Turning this part by 90° opens or shuts the oil way that locks a prosthetic ankle. It works in a hardened sleeve with an 8 mm bore, 19.1 mm long; heights are from the sleeve's foot. Two opposed 3 mm ports at 11.7 mm carry up to 11.6 MPa when shut, and two more below them in line, at 4.5 mm, lead to the low-pressure side and stay open.

A gearmotor shaft enters from below with a tang 1.96 mm thick that ends 2.1 mm up, and gives 0.09 N m. A fixed 2 mm pin, 4 mm off the axis and reaching down to 16.7 mm, should stop the part at both ends of its turn. Seen from above, it stands 45° anticlockwise from one of the high-pressure ports. The first part of the opening must meter finely, and the shut valve should hardly leak. It runs in thin oil; five a year.

Leakage grows with the cube of the gap, so the spool is turned from 420 stainless, hardened to 50 HRC and ground to 0.006 mm under its sleeve's bore, as a matched pair.

A 3 mm slot goes right through the diameter. Shut, it lies at 90° to the high-pressure ports, which press on opposite sides and cancel, so 0.09 N m is enough under load. The slot runs down into a neck of 6.4 mm diameter at the lower ports, which keeps them open at any angle. A 1.5 mm hole drains the foot into the slot, so no pressure builds up at that end.

Two notches, 0.4 mm wide, lead the slot's edges. They reach the ports after 16° and the slot itself after 46°, which gives 30° of fine metering. A flat at the top, 1.8 mm from the axis, meets the pin at both ends of the 90°. A slot in the foot takes the tang.

The part in CadQuery (millimetres):

```python
"""Valve spool. Its slot throttles the two opposed upper ports. Slot, neck and both ends stay at the low-pressure side's pressure, so the load doesn't bind it. z = 0 is 12.2 mm above the sleeve's foot."""

import math
import cadquery as cq

LAPPED = 0.006  # spool and sleeve are a matched pair: shut, the ankle creeps 0.01 degree a second under a standing wearer
CEILING_Z = 7
CAP_DOWEL_D = 2
CAP_DOWEL_L = 5
SLEEVE_TOP_Z = 6.9
SLEEVE_END_Z = -12.2
SPOOL_D = 8
SPOOL_ENDS_Z = (SLEEVE_END_Z + 0.1, SLEEVE_TOP_Z - 0.1)
VALVE_PORTS_Z = (-0.5, -7.7)
VALVE_PORT_D = 3
SPOOL_SLOT_W, SPOOL_SLOT_Z, SPOOL_NECK_D, SPOOL_DRAIN_D, SPOOL_DRAIN_L = 3, (VALVE_PORTS_Z[0], -7), 6.4, 1.5, 4.5
VALVE_TURN, NOTCH_W, NOTCH_ARC, NOTCH_ANGLE = 90, 0.4, 30, 112  # the metering notches open from 16 to 46 degrees
NOTCH_FLOOR = SPOOL_D / 2 * math.cos(math.radians(NOTCH_ARC))
STOP_FLAT, STOP_FLOOR_Z = SPOOL_D / 2 * math.cos(math.radians(VALVE_TURN / 2)) - CAP_DOWEL_D / 2, CEILING_Z - CAP_DOWEL_L / 2 - 0.2
TANG_T = 2
TANG_L = 2
ON_FLOOR = (True, True, False)


def groove(radius, root, z, width):
    """The corners of a groove round z, on a profile that rises."""
    return [(radius, z - width / 2), (root, z - width / 2), (root, z + width / 2), (radius, z + width / 2)]


def spool_profile():
    r, (foot, top) = (SPOOL_D - LAPPED) / 2, SPOOL_ENDS_Z
    return [(0, foot), (r - 0.3, foot), (r, foot + 0.3), *groove(r, SPOOL_NECK_D / 2, VALVE_PORTS_Z[1], VALVE_PORT_D), (r, top - 0.3), (r - 0.3, top), (0, top)]


spool = cq.Workplane("XZ").polyline(spool_profile()).close().revolve(360, (0, 0, 0), (0, 1, 0))

slot = (
    cq.Workplane("XZ")
    .center(0, sum(SPOOL_SLOT_Z) / 2)
    .slot2D(SPOOL_SLOT_Z[0] - SPOOL_SLOT_Z[1] + SPOOL_SLOT_W, SPOOL_SLOT_W, 90)
    .extrude(SPOOL_D, both=True)
)
notches = (
    cq.Workplane("XY", origin=(0, 0, VALVE_PORTS_Z[0]))
    .polarArray(NOTCH_FLOOR + 1, NOTCH_ANGLE, 360, 2)
    .box(2, SPOOL_D, NOTCH_W)
)
stop = cq.Workplane("XY", origin=(STOP_FLAT + 2, 0, STOP_FLOOR_Z)).box(4, SPOOL_D, CAP_DOWEL_L, centered=ON_FLOOR)
tang = cq.Workplane("XY", origin=(0, 0, SPOOL_ENDS_Z[0])).box(10, TANG_T, TANG_L + 0.3, centered=ON_FLOOR)
drain = cq.Workplane("XY", origin=(0, 0, SPOOL_ENDS_Z[0])).circle(SPOOL_DRAIN_D / 2).extrude(SPOOL_DRAIN_L)

result = spool.cut(slot).cut(notches).cut(stop).cut(tang).cut(drain)
```
